Design the pin on which a mobile robot's front axle rocks by 1.5° to each side, all day, without grease.

Distances run forward along the pin's axis, from the inner face of the rear support.
- Rear support: steel, 0 to 3.0 mm. Front support: steel, 29.0 to 33.8 mm. Both are reamed to 20 mm.
- Between them, the axle turns on two PTFE-lined bronze bushes of 20 mm bore.
- A keeper plate, 3.04 mm thick, is screwed on the front support. Its straight edge passes 7.1 mm from the axis, and it must stop the pin from turning and from moving along.
- The battery stands 6 mm behind the rear support's inner face, and a cover begins at 40.1 mm.
- Load: 3,000 N upward at worst, with a moment of 280 N·m along the pin.
- It is pulled out from the front for service. 50 robots a year, one each.

A dry bush lives on a hard, smooth shaft, so the pin is C45, turned, induction hardened where the bushes run, ground and blackened. It is ground to 19.97 mm, which slides into the 20 mm holes by hand.

The supports, 30 mm apart, take the load as up to 11 kN. The bushes lie close beside them, so the pin sees about 35 MPa of shear and at most about 120 MPa of bending.

At 41.5 mm long it runs from 2 mm behind the rear support to 39.5 mm. Both supports are filled over their full thickness, and the battery and cover stay clear. A slot 3.175 mm wide is milled across one side, with its floor 7 mm from the axis. The keeper's edge lies in it: the flat stops the pin turning, and the slot's sides stop it walking out. An M6 thread in the front end takes a puller. Both ends have a 1 mm chamfer to find the holes.

CAD program (OpenSCAD, mm):

```openscad
// Axle pin. z runs forward from its rear end, which lies 2 mm behind the face that the brief measures from.

$fn = 96;
eps = 0.01;

FRAME_T = 3.04;
DECK_T = 4.76;
TUB_Y = 378;
WEB_Y = TUB_Y + FRAME_T;
PIN_PLAY = 0.03;
PIN_SLOT = 3.175;
AXLE_ROOM = 26;
AXLE_CHEEK_Y = WEB_Y + AXLE_ROOM;
AXLE_PIN_D = 20;
AXLE_PIN_Y = 376;
AXLE_PIN_L = 41.5;
AXLE_PIN_FLAT = 7;
AXLE_PIN_THREAD = 8;
AXLE_KEEPER_Y = AXLE_CHEEK_Y + DECK_T;

AXLE_PIN_SLOT_Z = AXLE_KEEPER_Y + FRAME_T / 2 - AXLE_PIN_Y;
d = AXLE_PIN_D;
length = AXLE_PIN_L;
flat = AXLE_PIN_FLAT;
slot_z = AXLE_PIN_SLOT_Z;
thread_depth = AXLE_PIN_THREAD;

r = (d - PIN_PLAY) / 2;

module pin() {
    difference() {
        rotate_extrude()
            polygon([[0, 0], [r - 1, 0], [r, 1], [r, length - 1], [r - 1, length], [0, length]]);
        translate([0, 0, length - thread_depth])
            cylinder(h = thread_depth + eps, r = 6 / 2);
        translate([flat, -d / 2, slot_z - PIN_SLOT / 2])
            cube([d, d, PIN_SLOT]);
    }
}

pin();
```
